Children pose this dish aerial on the nose of a toy rover: it tilts on its post, and snaps on and off.

Datum: the tilt axis, a round bar 4.4 mm across.

- The bar lies between two cheeks, 3.4 mm apart and 7 mm across. Between the cheeks, the post leaves the space round the bar free to 3.7 mm from the axis.
- The dish holds any angle by itself, from about 20° below level to 145°.
- It goes on and comes off with the fingers, many times.
- It may reach 25 mm from the axis and be 30 mm across.
- For ages seven and up: no sharp point or edge.
- It should read at once as a radio dish.
- One per car, 100,000 cars a year.

I mould bowl, stem and clip as one ABS piece. The bowl is 25.4 mm across and 7 deep with a wall of about 1.3 mm. Its rim lies 17.6 mm from the axis, so the farthest point is √(17.6² + 12.4²) = 21.5 mm away. A central spike makes it read as an aerial; its 2 mm tip is rounded.

The clip is a claw, 3.2 mm wide to fit between the cheeks, with arms 0.9 mm thick. If the arms hugged the bar they could bend only near their tips. So the claw touches it at three nibs: one at the root and one on each tip, 22° past the bar's middle. The arms then flex over their whole length. Seated, the tip nibs are 0.2 mm tight in all, which gives the holding friction. The gap between them is 3.8 mm, so each arm opens 0.3 mm as it snaps over.

Two mould halves form the back, stem and claw; one slide forms the bowl and spike.

The model, in CadQuery:

```python
"""Dish. Its origin is the centre of the post's knuckle (the bar and its cheeks), on the tilt axis, which runs along y. It looks along +z."""

import math
import cadquery as cq

TIGHT = 0.2  # how much smaller across than the bar the circle is that the claw's tip nibs touch: twice a moulding's tolerance
KNUCKLE_D = 7
BAR_D, CLAW_W, CLAW_T, CLAW_NECK = 4.4, 3.2, 0.9, 2
NIB_R, NIB_ANGLE = 0.6, 22  # the nibs on the claw's tips lie so far past the bar's middle
DISH_D, DISH_Z, DISH_DEPTH, DISH_WALL = 25.4, 17.6, 7, 1.1  # DISH_WALL: how much less the hollow's radius is than the dish's; square to its curves the wall is about 1.3
STEM_D, SPIKE_D, SPIKE_Z = 4.4, (3.1, 2), 20.2


def slope(degrees):
    return math.tan(math.radians(degrees))


def bowl(grow=0):
    """The hollow of the dish, round its spike."""
    r, floor = DISH_D / 2 - DISH_WALL + grow, DISH_Z - DISH_DEPTH - grow
    return (
        cq.Workplane("XZ")
        .moveTo(0, floor)
        .spline([(r * 0.55, floor + DISH_DEPTH * 0.27), (r, DISH_Z)], tangents=[(1, 0), (0.6, 1)], includeCurrent=True)
        .lineTo(0, DISH_Z)
        .close()
        .revolve(360, (0, 0, 0), (0, 1, 0))
    )


r, back, root = DISH_D / 2, DISH_Z - DISH_DEPTH - DISH_WALL, KNUCKLE_D / 2 + 0.4
spike = cq.Workplane(obj=cq.Solid.makeCone(SPIKE_D[0] / 2, SPIKE_D[1] / 2, SPIKE_Z - back, pnt=cq.Vector(0, 0, back)))
dish = (
    cq.Workplane("XZ")
    .moveTo(STEM_D / 2 + 1.2, back + 0.3)
    .spline([(r * 0.6, back + DISH_DEPTH * 0.3), (r, DISH_Z - 0.7)], tangents=[(1, 0.3), (0.65, 1)], includeCurrent=True)
    .lineTo(r - 0.05, DISH_Z - 0.3)
    .lineTo(r - 0.35, DISH_Z)
    .lineTo(0, DISH_Z)
    .lineTo(0, root)
    .lineTo(STEM_D / 2, root)
    .lineTo(STEM_D / 2, back - 1.3)
    .spline([(STEM_D / 2 + 1.2, back + 0.3)], tangents=[(0, 1), (1, 0.3)], includeCurrent=True)
    .close()
    .revolve(360, (0, 0, 0), (0, 1, 0))
    .cut(bowl())
    .union(spike)
    .edges(">Z")
    .fillet(0.7)
)

# The claw clips on the post's bar. It touches it only at its root and with a nib on each tip, so that its arms bend over their whole length
side_plane = cq.Plane(origin=(0, CLAW_W / 2, 0), xDir=(1, 0, 0), normal=(0, -1, 0))
neck = cq.Workplane(side_plane).moveTo(0, (root + 0.5) / 2).rect(CLAW_NECK, root + 0.5).extrude(CLAW_W)
bore = cq.Workplane(side_plane).circle(KNUCKLE_D / 2 - CLAW_T).extrude(CLAW_W)
tip_nibs = (
    cq.Workplane(side_plane)
    .polarArray((BAR_D - TIGHT) / 2 + NIB_R, 180 + NIB_ANGLE, 180 - 2 * NIB_ANGLE, 2)
    .circle(NIB_R)
    .extrude(CLAW_W)
)
root_nib = cq.Workplane(side_plane).moveTo(0, BAR_D / 2 + NIB_R).circle(NIB_R).extrude(CLAW_W)
mouth = (
    cq.Workplane(side_plane)
    .polyline([(0, 0), *((side * KNUCKLE_D, -KNUCKLE_D * slope(NIB_ANGLE + 10)) for side in (-1, 1))])
    .close()
    .extrude(CLAW_W)
)
claw = (
    cq.Workplane(side_plane)
    .circle(KNUCKLE_D / 2)
    .extrude(CLAW_W)
    .union(neck)
    .edges("|Y")
    .filter(lambda e: abs(abs(e.Center().x) - CLAW_NECK / 2) < 0.01 and 0.1 < e.Center().z < root)
    .fillet(0.4)
    .cut(bore)
    .union(tip_nibs)
    .union(root_nib)
    .cut(mouth)
)

result = dish.union(claw)
```
